- Keeps a space free for the rudder servo while liquid foam is poured into a hollow fin and rises. It stays in afterwards.
- Datum: x up the rudder's hinge line from the rudder's foot, y aft, z to the right.
- Fits between two curved plastic skins, about 18 apart at its front and 13 at its rear.
- The servo comes in from the left, through a frame of 56 × 56 centred at x = 63, y = −55.5.
- A lead duct, 12 outside diameter, rises from below at y = −62, z = 2 and ends at x = 32.
- The servo's plug and a loop of lead must fit beside the servo.
- Load: the foam's rise only. No leak may reach the servo or the duct.
- 150 a year.

Both skins curve and taper, so a box folded from sheet would leave gaps for the foam to find. Printed in PA12, the tray follows both surfaces with a 0.1 glue line, its floor on the right skin and its rim on the left.

Walls and floor are 0.8. The well carries no flight load, and the foam supports it once set, so more would only take depth from a space that has little.

Inside it is 58 long fore and aft, which leaves 1 mm round the servo's frame. Upward it ends 1 mm beyond the frame as well. Downward it reaches to x = 32, so that the duct opens straight into it; there the wall has a 12.3 hole that the duct is glued into. The corners have a 7 mm radius inside, to clear the frame's rounded ones.

The part in CadQuery (millimetres):

```python
"""Fin servo well."""

import math
import cadquery as cq

SKIN = 0.5
SEAM = 0.075  # half the bond line between two skins
GLUE = 0.1
TAIL_HALF, TAIL_SLOPE = 0.7, 0.09
STATIONS = [k / 10 * (0.02 + 0.98 * k / 10) for k in range(11)]  # shares of the chord ahead of the wedge
FIN_ROOT, FIN_TIP = -19, 224
FIN_NOSE, FIN_WEDGE, FIN_TAIL = (-206, -88), (-7, -8), (55, 36)
FIN_ROOT_HALF = (3.2, 6, 8.3, 10.1, 11.3, 11.8, 11.5, 10.4, 8.6)
FIN_TIP_HALF = (1.6, 2.9, 4, 4.8, 5.3, 5.6, 5.7, 5.6, 5.3)
FIN_TIP_ROUND = 5
FIN_SPIGOT = 6
RUDDER_LEAD = -62
POST_PLAY = 0.15
DUCT_D = 12
FIN_DUCT = (FIN_ROOT, 32)
FIN_DUCT_Z = 2
WELL_WALL, WELL_PLAY = 0.8, 1
RUDDER_HORN = (76, 12)
FIN_COVER, FIN_COVER_AT = (44, 44), -55.5
FRAME_LAP = 6
ARM_OFFSET = 13


def at(pair, x):
    """The value at x of a (root, tip) pair."""
    return pair[0] + (pair[1] - pair[0]) * (x - FIN_ROOT) / (FIN_TIP - FIN_ROOT)


def wedge_half(ahead):
    """Half thickness so far ahead of a trailing edge."""
    return TAIL_HALF + TAIL_SLOPE * ahead


def ordinates(x):
    nose, wedge = at(FIN_NOSE, x), at(FIN_WEDGE, x)
    heights = [SEAM, *(at(pair, x) for pair in zip(FIN_ROOT_HALF, FIN_TIP_HALF)), wedge_half(at(FIN_TAIL, x) - wedge)]
    return [(nose + share * (wedge - nose), z) for share, z in zip(STATIONS, heights)]


def section(x, wall):
    """(y, height) of the skin's inside from the nose to the wedge."""
    here, beside = ordinates(x), ordinates(x - 1)
    back = wall * math.hypot(1, beside[0][0] - here[0][0])
    points = [(here[0][0] + back, SEAM)]
    for k, (y, z) in enumerate(here[1:-1], 1):
        slope = (here[k + 1][1] - here[k - 1][1]) / (here[k + 1][0] - here[k - 1][0])
        lean = beside[k][1] - z - slope * (beside[k][0] - y)
        shift = back * (1 - STATIONS[k])
        points.append((y + shift, z + slope * shift - wall * math.hypot(1, slope, lean)))
    return points + [(here[-1][0], here[-1][1] - wall)]


def core_outline(x):
    """The room between both skins at x."""
    wall = SKIN + GLUE
    upper = section(x, wall)
    lower = [(y, -z) for y, z in reversed(upper)]
    tail, tail_half = at(FIN_TAIL, x), TAIL_HALF - wall
    parameters = list(range(len(upper)))
    return (
        cq.Workplane("YZ", origin=(x, 0, 0))
        .spline(upper, parameters=parameters)
        .lineTo(tail, tail_half)
        .lineTo(tail, -tail_half)
        .lineTo(*lower[0])
        .spline(lower, parameters=parameters)
        .close()
        .val()
    )


FIN_CORE_ROOT = FIN_ROOT + FIN_SPIGOT + GLUE


def well_block(grow):
    """A block with the plan of the servo well's inside, round the servo frame. It reaches down to the fin's duct."""
    rim = FRAME_LAP + WELL_PLAY + grow
    dx, dy = (side / 2 + rim for side in FIN_COVER)
    x0, x1 = FIN_DUCT[1] - grow, RUDDER_HORN[0] - ARM_OFFSET + dx
    return (
        cq.Workplane("XY", origin=((x0 + x1) / 2, FIN_COVER_AT, 0))
        .box(x1 - x0, 2 * dy, 60)
        .edges("|Z")
        .fillet(rim)
    )


core = cq.Workplane(
    obj=cq.Solid.makeLoft([core_outline(x) for x in (FIN_CORE_ROOT, FIN_TIP - FIN_TIP_ROUND)], True)
)
hollow = well_block(0).intersect(core.translate((0, 0, -WELL_WALL)))
duct = (
    cq.Workplane("YZ")
    .center(RUDDER_LEAD, FIN_DUCT_Z)
    .circle(DUCT_D / 2 + POST_PLAY)
    .extrude(FIN_DUCT[1] + GLUE)
)
well = well_block(WELL_WALL).intersect(core).cut(hollow).cut(duct)

result = well
```
